This propeller lifts one corner of a 49 g indoor quadcopter. It turns anticlockwise, seen from above.

- Shaft: 0.8 mm, smooth, ending 4.5 mm above the motor's top face (the datum).
- Below: a fixed cap reaches 0.9 mm above the datum.
- Around: nearest rib 19.3 mm from the axis.
- Above: guard bars cross over the axis, 10.3 mm above the datum there and 6.4 mm at a radius of 18 mm. Between them are openings about 17 mm wide.
- Lift: 12.3 g in hover and at least 16 g at full speed, 40,000 rpm, for no more than 0.9 mN m.
- The owner pulls it off upward with a small lever, under the bars, and pushes on a new one.
- It will strike curtains and fingers.
- 400,000 a year.

At 40,000 rpm the blade has to be light, and it must bend rather than break when it strikes something. That points to moulded PP.

The diameter is 36 mm, 1.3 mm clear of the nearest rib. Two blades lie between the bars when the propeller is levered up. Their angle falls from about 35 degrees at the hub to 12 at the tip, which gives about 25 mm of pitch over the outer half. I estimate 20.4 g of lift in free air; it has to be tried in the cage.

A blade weighs about 0.07 g with its centre near 10 mm, so it pulls with about 12 N. Over some 3 mm² at the root that is 4 MPa, which is low for PP.

The hub is 4.2 mm across and 5 mm high. Its 0.78 mm bore grips the shaft by 0.02 mm and is 3.2 mm deep, so it seats on the shaft's end, 0.4 mm above the cap. Above the hub 4 mm are free, enough to lift it off.

The model, in FreeCAD:

```python
"""Propeller CCW. It turns about z, and z = 0 is the hub's underside, 1.3 mm above the motor's top face. MOTOR_TOP_Z and PROP_Z are heights in the craft."""

import math
import FreeCAD as App
import Part
from FreeCAD import Vector

DRAFT = 0.6
SIDES = (1, -1)
MOTOR_TOP_Z = 18.6
SHAFT_OUT = 4.5
PROP_D, PROP_Z, HUB_D, HUB_H, HUB_EDGE_R = 36, 19.9, 4.2, 5, 0.4
PROP_BORE = 0.78  # a press fit on the 0.8 shaft, off a core pin ground to 0.005
PROP_BORE_DEPTH = MOTOR_TOP_Z + SHAFT_OUT - PROP_Z  # it seats on the shaft's end, and lifts off it under the grid
BLADE = ((0.5, 4.4, 38, 1.0), (4, 6.0, 31, 0.95), (8, 7.8, 24, 0.9), (13, 8.4, 17, 0.85), (18.5, 8.2, 12, 0.8))  # radius, width, pitch angle, thickness
BLADE_PLAN = ((1, 1.7), (4, 2.3), (8, 3.2), (13, 3.7), (18.2, 3.5))  # radius, half chord
BLADE_Z, BLADE_CAMBER, BLADE_EDGE, TIP_R = 2.5, 0.35, 0.45, 2.3


def blade_line(station, lift):
    """Three points across a blade at one station, from trailing to leading edge: its mean line, or with lift +-1 its back or face."""
    radius, width, angle, thickness = station
    rise = width / 2 * math.tan(math.radians(angle))
    edge, middle = lift * BLADE_EDGE / 2, lift * thickness / 2
    return [
        Vector(radius, -width / 2, BLADE_Z - rise - BLADE_CAMBER / 2 + edge),
        Vector(radius, 0, BLADE_Z + BLADE_CAMBER / 2 + middle),
        Vector(radius, width / 2, BLADE_Z + rise - BLADE_CAMBER / 2 + edge),
    ]


def tip_centre(curve, side):
    """The centre of the tip's corner round, which touches both the blade's side curve and the propeller's circle."""
    low, high = 0.0, 0.2
    for _ in range(60):
        angle = (low + high) / 2
        centre = Vector(math.cos(angle), side * math.sin(angle), 0) * (PROP_D / 2 - TIP_R)
        if curve.value(curve.parameter(centre)).distanceToPoint(centre) > TIP_R:
            low = angle
        else:
            high = angle
    return centre


sections = []
for station in BLADE:
    back, face = blade_line(station, 1), blade_line(station, -1)
    sections.append(Part.Wire([
        Part.Arc(*back).toShape(),
        Part.LineSegment(back[2], face[2]).toShape(),
        Part.Arc(*face[::-1]).toShape(),
        Part.LineSegment(face[0], back[0]).toShape(),
    ]))
blade = Part.makeLoft(sections, True, False, False, 8)

edges = []
tips = []
for side in SIDES:
    curve = Part.BSplineCurve()
    curve.interpolate([Vector(radius, side * half, 0) for radius, half in BLADE_PLAN])
    centre = tip_centre(curve, side)
    end = curve.parameter(centre)
    start = curve.value(end)
    tip = centre * (PROP_D / 2 / centre.Length)
    middle = (start - centre) + (tip - centre)
    middle.normalize()
    edges.append([
        curve.toShape(curve.FirstParameter, end),
        Part.Arc(start, centre + middle * TIP_R, tip).toShape(),
    ])
    tips.append(tip)
tip_edge = Part.Arc(tips[0], Vector(PROP_D / 2, 0, 0), tips[1]).toShape()
radius, half = BLADE_PLAN[0]
root_edge = Part.LineSegment(Vector(radius, -half, 0), Vector(radius, half, 0)).toShape()
outline = Part.Wire(edges[0] + [tip_edge] + edges[1][::-1] + [root_edge])
blade = blade.common(Part.Face(outline).extrude(Vector(0, 0, HUB_H)))

hub = Part.makeCone(HUB_D / 2, HUB_D / 2 - HUB_H * math.tan(math.radians(DRAFT)), HUB_H)
hub = hub.makeFillet(HUB_EDGE_R, [e for e in hub.Edges if e.BoundBox.ZMin > HUB_H - 0.01])
propeller = hub.multiFuse([blade, blade.rotated(Vector(0, 0, 0), Vector(0, 0, 1), 180)]).removeSplitter()

bore = Part.makePolygon([
    Vector(0, 0, 0),
    Vector(PROP_BORE / 2 + 0.3, 0, 0),
    Vector(PROP_BORE / 2, 0, 0.3),
    Vector(PROP_BORE / 2, 0, PROP_BORE_DEPTH),
    Vector(0, 0, PROP_BORE_DEPTH),
    Vector(0, 0, 0),
])
propeller = propeller.cut(Part.Face(bore).revolve(Vector(0, 0, 0), Vector(0, 0, 1), 360))

result = propeller
Part.show(result)
```
